Please design the plate from which a whole belt hoist hangs. Datum: turn axis, z = 0 at the underside of the bearing above.

Above: the bearing's inner ring, 55 bore, M5 threads on a 65 circle at 45°. A 44 mm cable way must stay open along the axis. The fixed unit above comes down to z 0 outside the ring. Its sensor looks down at (26, −123) and needs a gap in the surface there at home. Its end stops are met by an 8 mm pin at (80, 0), which stands up to z 12.

Below, all seated at z −10: two cheeks, x ±122 to ±134, with M5 screws coming up at (±128, ±81); a reducer's hanger with M5 screws at (±46, −10) and (±46, −54); and two cable tie mounts with M3 screws at (66, 5) and (66, −32).

Around: a shell whose inside is a 356 circle cut by flats 290 apart, corners 18. The plate closes its top.

Belts pull up to 800 N for a moment. 300 a year.

The load comes up at the cheeks and leaves at the bearing, so the plate works in bending. I mill it from 6061-T6 plate.

It is 8 mm thick, with its top at z −2 to clear the unit above. Only an 80 mm boss rises to the bearing, with a 54.96 mm spigot to centre the ring and a 44 mm bore for the cables. The ring's screws enter from below, with their heads sunk 5.5 mm.

Pockets from below leave a 3 mm skin where no load runs. Between them a band 118 mm wide keeps its full 8 mm. With 400 N a side, 88 mm from the boss, it sees 6 × 400 × 88 / (118 × 8²) = 28 MPa.

Cheeks, hanger and tie mounts screw into threads right through the plate. An 8 mm hole at (26, −123) is the home mark, and the stop pin is pressed in at (80, 0).

CAD program (CadQuery, mm):

```python
"""Hoist plate."""

import cadquery as cq

SHEET = 2
AXIS_Y = 25
TURN_STOP_R = 80
CABLE_BORE = 44
RING_D = 55  # bore
RING_PCI = 65  # inner ring's holes' circle
SHELL_R = 180
SHELL_FLAT = 147
SHELL_Z = (-115, -2)
HOIST_PLATE_Z, CHEEK_X, CHEEK_T = -10, 122, 12
DRUM_Y = -32
CLEAR = {3: 3.4, 4: 4.5, 5: 5.5, 6: 6.6, 8: 9}
COUNTERBORE = {3: 6.5, 4: 8, 5: 10, 6: 11}
STOP_PIN = (8, 22)
TIGHT = 0.03
TURN_SENSOR = (26, -106)  # at home it looks into a hole of the hoist plate
FACE_LENS = 8  # from the sensor's origin, along y
HANGER_SCREWS = [(x, DRUM_Y + y) for x in (-46, 46) for y in (-22, 22)]
CHEEK_SCREWS = [(x, y) for x in (-CHEEK_X - CHEEK_T / 2, CHEEK_X + CHEEK_T / 2) for y in (-81, 81)]
HOIST_MOUNTS = [(66, y) for y in (5, DRUM_Y)]


def hoist_plan(inset, z):
    """A circle between two flats, set in from the shell's outside."""
    return (
        cq.Workplane("XY", origin=(0, 0, z[0]))
        .circle(SHELL_R - inset)
        .extrude(z[1] - z[0])
        .intersect(cq.Workplane("XY").box(2 * SHELL_R + 2, 2 * (SHELL_FLAT - inset), 100))
        .edges("|Z")
        .filter(lambda e: abs(e.Center().y) > 1)
        .fillet(20 - inset)
    )


def pocket(x, y):
    """A pocket in the underside between limits, with its corners rounded."""
    return (
        cq.Workplane("XY", origin=(sum(x) / 2, sum(y) / 2, HOIST_PLATE_Z))
        .rect(abs(x[1] - x[0]), abs(y[1] - y[0]))
        .extrude(SHELL_Z[1] - 3 - HOIST_PLATE_Z)
        .edges("|Z")
        .fillet(12)
    )


def make_hoist_plate():
    plate = (
        hoist_plan(SHEET, (HOIST_PLATE_Z, SHELL_Z[1]))
        .union(cq.Workplane("XY", origin=(0, 0, SHELL_Z[1])).circle(80 / 2).extrude(-SHELL_Z[1]))
        .union(cq.Workplane("XY").circle((RING_D - 0.04) / 2).extrude(2))
    )
    for s in (-1, 1):
        for x, y in (
            ((8, CHEEK_X - 10), (48, 128)),
            ((40, CHEEK_X - 10), (-118, -70)),
            ((CHEEK_X + CHEEK_T + 4, SHELL_R - 14), (-45, 45)),
        ):
            plate = plate.cut(pocket((s * x[0], s * x[1]), y))

    plate = (
        plate.copyWorkplane(cq.Workplane("XY", origin=(0, 0, 2)))
        .pushPoints([(0, 0)])
        .hole(CABLE_BORE)
        .pushPoints([(TURN_SENSOR[0], TURN_SENSOR[1] + FACE_LENS - AXIS_Y)])
        .hole(8)  # the home mark
        .pushPoints([(TURN_STOP_R, 0)])
        .hole(STOP_PIN[0] - TIGHT)
        .pushPoints(HANGER_SCREWS + CHEEK_SCREWS)
        .hole(5)
        .pushPoints(HOIST_MOUNTS)
        .hole(3)
    )
    # the ring's screws, with their heads sunk into the underside
    underside = cq.Workplane(cq.Plane(origin=(0, 0, HOIST_PLATE_Z), xDir=(1, 0, 0), normal=(0, 0, -1)))
    return (
        plate.copyWorkplane(underside)
        .polarArray(RING_PCI / 2, 45, 360, 4)
        .cboreHole(CLEAR[5], COUNTERBORE[5], 5.5)
    )


result = make_hoist_plate()
```
